The deck of a pallet shuttle has an opening with a removable hatch, 510 by 730 mm and 4 mm thick like the deck itself, which must lie flush. Along each long side the hatch needs something to rest on and to be screwed to; that makes 100 parts a year. From the opening's centre, the hatch's edge is at x 255 mm and the deck's at 256 mm. Ribs under the deck stand across the ends, with their inner faces at y ±361 mm. Three M4 countersunk screws, 8 mm long, come down through the hatch at x 245 mm and y 0 and ±320 mm. The pallet is meant to bear on beams further out, so plan for the hatch's own 12 kg and a fitter's hand.

With so little load, this is a plain strip under the joint. It is 50 mm wide and centred on the hatch's edge, so 25 mm support the hatch and 24 mm lie under the deck for welding. As it sits against the underside of a deck as thick as the hatch, the hatch comes out flush by itself.

The strip as drawn is 722 mm long, exactly the distance between the ribs. That leaves no play, so a strip slightly too long or a weld at a rib's foot would keep it out. Before it is made it must be shortened to 712 mm, which leaves 5 mm at each end. I cut it from the same 4 mm S235 sheet as the deck, so both can come from one nest on the laser.

The three M4 threads are tapped into it, 10 mm inside the hatch's edge. Four millimetres give them nearly six turns, and an 8 mm screw through the 4 mm hatch ends level with the strip's underside. It is painted with the deck after welding.

The part in CadQuery (millimetres):

```python
"""Hatch ledge.

X is measured from the hatch's edge, 255 from the opening's centre, and Z from the deck's underside. The opposite ledge is turned half round.
"""

import cadquery as cq

PLATE = 8
DECK_SHEET = 4
HATCH_X = 255
HATCH_Y = 365
HATCH_LAP = 25
HATCH_SCREW_X, HATCH_SCREWS_Y = 245, (-320, 0, 320)

result = (
    cq.Workplane("XY")
    .rect(2 * HATCH_LAP, 2 * HATCH_Y - PLATE)
    .extrude(-DECK_SHEET)
    .pushPoints([(HATCH_SCREW_X - HATCH_X, y) for y in HATCH_SCREWS_Y])
    .circle(4 / 2)
    .cutThruAll()
)
```
